- Job: the turning end of a palletizing robot's wrist. It joins the last gearbox to the gripper.
- Datum: the tool face, z = 0, with z up along the axis.
- Gripper side: twelve M12 screws on a 125 mm circle, the first at 0°; an 80 mm spigot, 6 mm high; an 8 mm pin at 50 mm radius, 15°. The outside at this face is 160 mm.
- Gearbox side: output face at z = 85, 160 mm across, with twelve M8 threads on a 136 mm circle from 15°. The screws are 40 mm long and can only be reached from below.
- A fixed 70 mm tube ends at z = 65. It runs in a 70 × 90 × 10 shaft seal, which keeps in the gearbox oil. A 3 mm O-ring must keep that oil from the screws.
- A gauge pin looks for a zero mark 86 mm from the axis at z = 80.5, 90°.
- Load: 180 kg, 1.2 kN m peak torque. Hosed down daily.
- 300 a year.

Nearly every face is round about one axis, so the flange is turned from hollow bar, then drilled and tapped. Stainless steel 304 needs no paint, which would spoil the centring faces and chip under hoses.

The M8 screws sit in 15 mm counterbores that rise 57 mm from the tool face. This leaves 28 mm under the heads and 12 mm of thread in the gearbox. At 15° they fall between the M12 holes, with 4.4 mm of metal left. Friction must carry 1.2 kN m, which asks 1,200 / (12 × 0.068 × 0.15) = 9.8 kN of each screw.

The top has a 160 mm recess, 5 mm deep, that centres the gearbox. A 176 mm collar gives that recess its wall. Below it lie a 110 mm pocket, 2.4 mm deep, which squeezes the O-ring by a fifth, and the 90 mm seal seat. The 74 mm bore clears the tube by 2 mm. A V notch on a small flat of the collar is the zero mark.

The part in CadQuery (millimetres):

```python
"""Tool flange."""

import math
import cadquery as cq

WRIST_DOWN = 250
STOCK = 4  # on cast faces that are machined
LEAD = 1  # lead-in of pilots and seats
PITCH = 1.75  # of M12
CLEAR = 9  # for M8
GAUGE_L, GAUGE_STROKE, GAUGE_SEAT, NOTCH = 47, 5, 20, (3, 1.5, 12)
GAUGE_ARM = 80
GAUGE_ARM_T = 10
GAUGE_FLAT = (128, -89.5)
FLANGE_D, FLANGE_PCD, FLANGE_BORE, FLANGE_PIN_R = 160, 125, 80, 50
FLANGE_L, FLANGE_COLLAR = 85, (176, 22)

# The reducer of A6, which carries the flange
BORE = 36
TUBE_R = BORE - 1
LIP = 80
OUT_SCREWS = (12, 8, 40, 68)  # number, size, length, radius
# What an output screw passes before it reaches its thread.
OUT_GRIP = OUT_SCREWS[2] - round(OUT_SCREWS[1] * 1.5)
# The shallow pocket under a hollow carrier, whose O-ring keeps the oil from the output screws.
SUMP_R = OUT_SCREWS[3] - round(1.65 * OUT_SCREWS[1])
RECESS = 5
SEAL_W = 10
SEAL_H = 10
GLAND = 2.4  # room for an O-ring of 3, which it squeezes by a fifth


def polar(radius, angle):
    return radius * math.cos(math.radians(angle)), radius * math.sin(math.radians(angle))


FLANGE_SUMP = FLANGE_L - GLAND
FLANGE_OUTSIDE = [
    (FLANGE_D / 2 - LEAD, 0),
    (FLANGE_D / 2, LEAD),
    (FLANGE_D / 2, FLANGE_L - FLANGE_COLLAR[1]),
    (FLANGE_COLLAR[0] / 2, FLANGE_L - 14),
    (FLANGE_COLLAR[0] / 2, FLANGE_L + RECESS),
]
FLANGE_INSIDE = [
    (FLANGE_BORE / 2 + LEAD, 0),
    (FLANGE_BORE / 2, LEAD),
    (FLANGE_BORE / 2, 8),
    (BORE + 1, 8),
    (BORE + 1, FLANGE_SUMP - SEAL_H),
    (TUBE_R + SEAL_W, FLANGE_SUMP - SEAL_H),
    (TUBE_R + SEAL_W, FLANGE_SUMP - LEAD),
    (TUBE_R + SEAL_W + LEAD, FLANGE_SUMP),
    (SUMP_R, FLANGE_SUMP),
    (SUMP_R, FLANGE_L),
    (LIP, FLANGE_L),
    (LIP, FLANGE_L + RECESS - LEAD),
    (LIP + LEAD, FLANGE_L + RECESS),
]

part = (
    cq.Workplane("XZ")
    .polyline(FLANGE_OUTSIDE + FLANGE_INSIDE[::-1])
    .close()
    .revolve(360, (0, 0, 0), (0, 1, 0))
)

# Output screws, their heads sunk from the tool's side
number, _, _, radius = OUT_SCREWS
part = (
    part.copyWorkplane(cq.Workplane("XY"))
    .polarArray(radius, 180 / number, 360, number)
    .circle(15 / 2)
    .cutBlind(FLANGE_L - OUT_GRIP)
    .polarArray(radius, 180 / number, 360, number)
    .circle(CLEAR / 2)
    .cutBlind(FLANGE_L + 1)
)

# Threads and pin hole for the tool
part = (
    part.polarArray(FLANGE_PCD / 2, 0, 360, 12)
    .circle(12 / 2)
    .cutBlind(20)
    .polarArray(FLANGE_PCD / 2, 0, 360, 12)
    .circle((12 - PITCH) / 2)
    .cutBlind(20 + 2 * PITCH)
    .pushPoints([polar(FLANGE_PIN_R, 15)])
    .circle(8 / 2)
    .cutBlind(10)
)

# Flat and notch for the zero gauge, on the collar
notch_y = GAUGE_FLAT[0] + GAUGE_ARM_T - GAUGE_L - GAUGE_STROKE
notch_z = WRIST_DOWN + GAUGE_FLAT[1] - GAUGE_ARM
notch_plane = cq.Plane(origin=(0, notch_y, notch_z), xDir=(0, 0, -1), normal=(0, 1, 0))
seat = cq.Workplane(notch_plane).circle(GAUGE_SEAT / 2).extrude(STOCK)

d, depth, more = NOTCH
z = depth - 0.1
mouth = cq.Sketch().rect(more + d, d).vertices().fillet(d / 2 - 0.01)
floor = cq.Sketch().rect(more + d - 2 * z, d - 2 * z).vertices().fillet(d / 2 - z - 0.01)
notch = (
    cq.Workplane(notch_plane)
    .placeSketch(mouth, floor.moved(cq.Location(cq.Vector(0, 0, -z))))
    .loft(ruled=True)
)

result = part.cut(seat).cut(notch)
```
